At the top of the robot's column sits the shoulder joint, and this is its bearing housing. Heights are from its lower face, where the motor's 83 mm flange is screwed on: six screws, M3, on 77.5 from 0°.

- Column: bore 85, outside 91, end face at 23. Six radial M3 screws at height 9, at 30° and every 60° on.
- Gear: a flange of 70 × 3 from 0 up, to be centred, with M3 cap heads on 64 above it.
- Output shaft: 60 across, from 9.5 up.
- Two bearings 55 × 72 × 9, from 18 to 36.
- Clamp ring over them: 84.6 across, from 34.6 to 42, six M2.5 screws on 78 from 0°, reaching down to 29.
- Home sensor, 4 mm, magnetic: from below at 15°, radius 38.25, tip at 13.

The arm turns above 43. Loads are 8 N m overturning and 15 N m torque from the drive. A lug on the clamp ring ends the arm's travel, and takes 600 N at radius 39 there: 23 N m. Grease must not reach the sensor. 150 a year.

The housing hangs inside the column and bears on its end. A spigot of 84.96 goes 23 down, and a 91 mm collar carries the column's outside on to 42. That upstand surrounds the clamp ring and ends 1 mm under the arm.

Inside, a mouth of 70 centres the gear's flange. It is 7 deep, which covers the 3 mm flange and the 3 mm screw heads with 1 to spare. Above it the bore narrows to 66, which clears the 60 mm shaft and leaves a 3 mm shoulder under the bearings.

The 72 mm bearing seat stops at 34, so the bearings stand 2 mm proud. The ring then clamps them with 0.6 mm still open below its skirt.

The sensor's hole is blind and stays in the wall. A magnetic sensor works through aluminium, and no grease comes through the wall. But the hole opens in the lower face, only 0.9 mm outside the mouth's chamfer, and the column screws' holes, 10.5 deep in a wall of 9.5, break into the bore. So the motor's flange must go on with a film of flange sealant, and those six screws with thread locker.

It is turned from thick aluminium tube, with collar and bearing seat in one chucking and the spigot and mouth in a second. For that one it is clocked on the bearing seat to 0.02 mm runout, since the seat centres one half of the gear and the mouth the other.

The model, in CadQuery:

```python
"""Shoulder housing. Its collar stands on the column's end, and its mouth centres the gear's flange."""

import math
import cadquery as cq


def circle(pcd, count, start=0):
    """Points on a bolt circle."""
    turns = [math.radians(start + 360 * k / count) for k in range(count)]
    return [(pcd / 2 * math.cos(t), pcd / 2 * math.sin(t)) for t in turns]


PITCH = {2.5: 0.45, 3: 0.5, 4: 0.7, 5: 0.8, 6: 1, 8: 1}
PILOT = 0.04
CLAMP_GAP = 0.6  # lets a clamp bear on the bearing's ring alone
EDGE = 0.3  # lead-in on turned edges
COLUMN_D = 91
B71811 = (55, 72, 9)
GEAR_H = 13
SIZE_14 = dict(flange=70, flange_pcd=64, rim=58, ring=49, ring_pcd=43, cup=35.6, ratio=80)  # flat strain wave gear of the hat type
OUTPUT_FLANGE = 5
HALL_D = 4
COLUMN_TOP = 560
COLUMN_SEAT = 85
COLUMN_SCREW_Z, COLUMN_SCREW_ANGLES = (130.5, 546), range(30, 360, 60)
SHOULDER_Z, SHOULDER_BORE, SHOULDER_MOUTH = 537, 66, 7
SHOULDER_H = GEAR_H + OUTPUT_FLANGE + 2 * B71811[2]
COLLAR_TOP = 579
SHOULDER_SCREWS = circle(77.5, 6)
HALL_ANGLE, HALL_SUNK = 15, 13
SHOULDER_HALL = circle(76.5, 1, HALL_ANGLE)
SHOULDER_RING_SKIRT = 1.4
SHOULDER_RING_SCREWS = circle(78, 6)


def drilled(points, z, d, depth):
    """Holes from a level face; a positive depth goes up, a negative one down."""
    return cq.Workplane("XY", origin=(0, 0, z)).pushPoints(points).circle(d / 2).extrude(depth)


def tapped(points, z, m, depth):
    """A blind thread, with its core hole three pitches deeper."""
    core = depth + math.copysign(3 * PITCH[m], depth)
    return drilled(points, z, m, depth).union(drilled(points, z, m - PITCH[m], core))


d, seat, top, mouth = COLUMN_SEAT - PILOT, SHOULDER_H - 2 * B71811[2], SHOULDER_H - SHOULDER_RING_SKIRT - CLAMP_GAP, SIZE_14["flange"]
collar, rim = COLUMN_TOP - SHOULDER_Z, COLLAR_TOP - SHOULDER_Z

# The turned section, with its outside corners chamfered
outline = [
    (mouth / 2 + EDGE, 0),
    (d / 2 - EDGE, 0), (d / 2, EDGE),
    (d / 2, collar),
    (COLUMN_D / 2 - EDGE, collar), (COLUMN_D / 2, collar + EDGE),
    (COLUMN_D / 2, rim - EDGE), (COLUMN_D / 2 - EDGE, rim),
    (COLUMN_SEAT / 2 + EDGE, rim), (COLUMN_SEAT / 2, rim - EDGE),
    (COLUMN_SEAT / 2, top),
    (B71811[1] / 2 + EDGE, top), (B71811[1] / 2, top - EDGE),
    (B71811[1] / 2, seat),
    (SHOULDER_BORE / 2 + EDGE, seat), (SHOULDER_BORE / 2, seat - EDGE),
    (SHOULDER_BORE / 2, SHOULDER_MOUTH + EDGE), (SHOULDER_BORE / 2 + EDGE, SHOULDER_MOUTH),
    (mouth / 2, SHOULDER_MOUTH),
    (mouth / 2, EDGE),
]
housing = (
    cq.Workplane("XZ").polyline(outline).close().revolve(360, (0, 0), (0, 1))
    .cut(tapped(SHOULDER_RING_SCREWS, top, 2.5, -6))
    .cut(tapped(SHOULDER_SCREWS, 0, 3, 8))
    .cut(drilled(SHOULDER_HALL, 0, HALL_D + 0.1, HALL_SUNK))
)

# Column screws, drilled inward from the spigot
column_screw = cq.Workplane("YZ", origin=(d / 2, 0, COLUMN_SCREW_Z[1] - SHOULDER_Z)).circle(3 / 2).extrude(-10.5)
for angle in COLUMN_SCREW_ANGLES:
    housing = housing.cut(column_screw.rotate((0, 0, 0), (0, 0, 1), angle))

result = housing
```
